- Keeps a long, soft compression spring from buckling, inside a hose box on a robot's forearm.
- Spring: 40 mm outside, 35 mm inside, 0.3 kg. It shortens from 670 to 230 mm and slides along the guide at every stroke.
- A sheet yoke with a 34 mm hole rides along the guide and should not touch it.
- Ends: two walls with their faces 767 mm apart. Each end of the guide takes a flanged M8 plug, whose flange adds 3 mm.
- A conduit passes below, and needs everything lower than 19 mm under the guide's axis.
- Greased, some dust; the forearm takes any attitude.
- Two per robot, 1,200 a year.

The guide is a plain tube of 32 mm diameter. That leaves the spring 1.5 mm all round to slide, the yoke 1 mm, and the conduit below 3 mm. The length is what the plugs' flanges leave: 767 − 2 × 3 = 761 mm.

A wall of 1.5 mm is stiff enough. Tube and spring weigh about 1.1 kg together, and over 761 mm that bends the tube by 0.02 mm, far less than the yoke's clearance. A solid bar would weigh over five times as much and would need drilled and tapped ends.

The spring scrapes along the surface, so paint or plating would wear off and leave grit in the grease. Polished 304 tube has no coating to lose and doesn't rust. It is bought in this size and only sawn to length.

The model, in CadQuery:

```python
"""Spring guide."""

import cadquery as cq

TRAY_SHEET = 3
SLACK_SIZE = (780, 420)
SEAT_X = 385
SEAT_SHEET = 5
GUIDE_D, GUIDE_WALL, GUIDE_ENDS = 32, 1.5, (TRAY_SHEET - SLACK_SIZE[0] / 2, SEAT_X - SEAT_SHEET)
INSERT_FLANGE = 3
GUIDE_LENGTH = GUIDE_ENDS[1] - GUIDE_ENDS[0] - 2 * INSERT_FLANGE

result = (
    cq.Workplane("XY")
    .circle(GUIDE_D / 2)
    .circle(GUIDE_D / 2 - GUIDE_WALL)
    .extrude(GUIDE_LENGTH)
)
```
